- Landing skid for the right side of a 57 kg farm drone: it joins a front and a rear leg socket and stands on the ground.
- Datum: ground is z = 0, x is outward from the centre plane, y toward the tail.
- Front socket: its axis meets the frame at x 152, y -362, z 424 and runs down 13.7° forward. Rear socket: x 168, y 148, z 297, running down 33° rearward. Both also spread outward by 6.8°.
- Socket bores are 20.7 mm at the stop and widen to 21.7 mm at the mouth. The stop lies 16 mm, a level 4.5 mm cross hole 42 mm and the mouth 60 mm below the frame, measured along the leg.
- Clamps with 4.4 mm locating pegs sit on the front leg at z 307 (peg sideways) and z 257 (peg fore and aft), and on the rear leg at z 165 (fore and aft).
- Worst load: the whole 559 N on one leg. Stubble, stones, fertiliser, hosing.
- 10,000 a year.

Both sockets spread by the same 6.8°, so the whole skid can lie in one plane. That lets me bend it from a single tube with no welds, in 6061 before it is aged to T6. The sockets set the diameter at 20.6 mm; I choose 1.5 mm of wall.

With all the weight on one foot, no point of that leg lies more than 100 mm sideways from the contact. The stress is 559 × 100 / 402 mm³ = 139 MPa, against a yield of about 240.

A straight rail would rock on any stone under its middle. I raise the middle to 57 mm at its centreline, which leaves a short flat foot at each end and about 47 mm of air between them. Every bend has the same 45 mm radius, so one former does them all.

Five 4.5 mm cross holes, drilled in a jig, take the two socket bolts and the three clamp positions. Powder coating keeps fertiliser off the outside. At 0.06 to 0.1 mm a side it would bring the tube to about 20.8 mm, too thick for the 20.7 mm bores, and the holes to about 4.3 mm, too tight for the 4.4 mm pegs. So the top 40 mm of each end is masked and the five cross holes are plugged before coating.

Without drains, hose water and fertiliser that get in at the sockets and pegs would stay in the two feet, on bare metal. So each foot has a 5 mm hole through its lower wall, at y -387 and y 225, in the middle of its flat. Both are drilled before coating and left open: the powder covers their edges, and the 4.8 mm that remains still drains. With the contact at the foot's end, 27 mm away, the edge of such a hole sees about 3 × 559 × 27 / 402 = 113 MPa, which the tube bears.

CAD program (FreeCAD, mm):

```python
"""Right skid, drawn flat: x toward the tail, y up the plane of the loop, z outward. Its origin is the brief's point x 203, y 0, z 0."""

import math

import FreeCAD as App
import Part
from FreeCAD import Vector

CLEAR = {2.9: 3.3, 3: 3.4, 3.5: 4.0, 4: 4.5, 5: 5.5, 6: 6.6}
SKID_D, SKID_WALL, SKID_BEND, SKID_X, SKID_LEAN = 20.637, 1.5, 45, 203, 6.8
LEGS = {"front": (-362, 424, -463, 257), "rear": (148, 297, 335, 165)}  # top y, top z, y at the ground, brace z
RAIL_Z, RAIL_Y = 57, (-355, -285, 115, 185)
SOCKET_TOP = 16
SOCKET_BOLT = 42
LAMP_Z = 307
DRAIN_D, DRAIN_Y = 5, (-387, 225)  # in the middle of each foot's flat


def tan(degrees):
    return math.tan(math.radians(degrees))


def skid_point(y, z):
    return Vector(SKID_X - z * tan(SKID_LEAN), y, z)


def leg_point(end, z):
    top_y, top_z, ground_y, _ = LEGS[end]
    return skid_point(top_y + (ground_y - top_y) * (top_z - z) / (top_z - SKID_D / 2), z)


def leg_up(end):
    return (leg_point(end, 1) - leg_point(end, 0)).normalize()


def bore(at, along, d, depth):
    """A machined hole that enters at a place and runs along a direction."""
    return Part.makeCylinder(d / 2, depth + 0.5, at - along * 0.5, along)


def skid_frame():
    """x toward the tail, y up the plane of the loop."""
    lean = tan(SKID_LEAN)
    return App.Placement(skid_point(0, 0), App.Rotation(Vector(0, 1, 0), Vector(-lean, 0, 1), Vector(1, 0, lean), "ZXY"))


def skid_corners():
    top = lambda end: leg_point(end, LEGS[end][1]) - leg_up(end) * SOCKET_TOP
    low = SKID_D / 2
    corners = [top("front"), leg_point("front", low), *[skid_point(y, z) for y, z in zip(RAIL_Y, (low, RAIL_Z, RAIL_Z, low))], leg_point("rear", low), top("rear")]
    return [Vector(c.y, c.z / math.cos(math.radians(SKID_LEAN)), 0) for c in corners]


def skid_bores():
    """For the sockets' bolts and the clamps' pegs, and a drain through the lower wall of each foot."""
    sole = skid_corners()[1].y - SKID_D / 2
    bores = [bore(Vector(y, sole, 0), Vector(0, 1, 0), DRAIN_D, 2 * SKID_WALL) for y in DRAIN_Y]
    places = [(leg_point("front", LAMP_Z), leg_up("front").cross(Vector(0, -1, 0)))]
    for end, (_, top_z, _, brace_z) in LEGS.items():
        up = leg_up(end)
        places.append((leg_point(end, top_z) - up * SOCKET_BOLT, up.cross(Vector(0, 0, 1))))
        places.append((leg_point(end, brace_z), up.cross(Vector(-1, 0, 0))))
    to_skid = skid_frame().inverse()
    for centre, axis in places:
        out = to_skid.Rotation.multVec(axis).normalize()
        bores.append(bore(to_skid.multVec(centre) + out * (SKID_D / 2), out * -1, CLEAR[4], SKID_D + 1))
    return bores


def rounded_path(points, r):
    """A polyline in which arcs of radius r round the inner corners."""
    edges = []
    start = points[0]
    for before, corner, after in zip(points, points[1:], points[2:]):
        back = (before - corner).normalize()
        ahead = (after - corner).normalize()
        half = back.getAngle(ahead) / 2
        inward = (back + ahead).normalize()
        setback = r / math.tan(half)
        first, last = corner + back * setback, corner + ahead * setback
        middle = corner + inward * (r / math.sin(half) - r)
        edges.append(Part.LineSegment(start, first).toShape())
        edges.append(Part.Arc(first, middle, last).toShape())
        start = last
    edges.append(Part.LineSegment(start, points[-1]).toShape())
    return Part.Wire(edges)


def make_right_skid():
    corners = skid_corners()
    path = rounded_path(corners, SKID_BEND)
    start, toward = corners[:2]

    def rod(radius):
        profile = Part.Wire([Part.makeCircle(radius, start, toward - start)])
        return path.makePipeShell([profile], True, False)

    tube = rod(SKID_D / 2).cut(rod(SKID_D / 2 - SKID_WALL))
    return tube.cut(skid_bores())


result = make_right_skid()
Part.show(result)
```
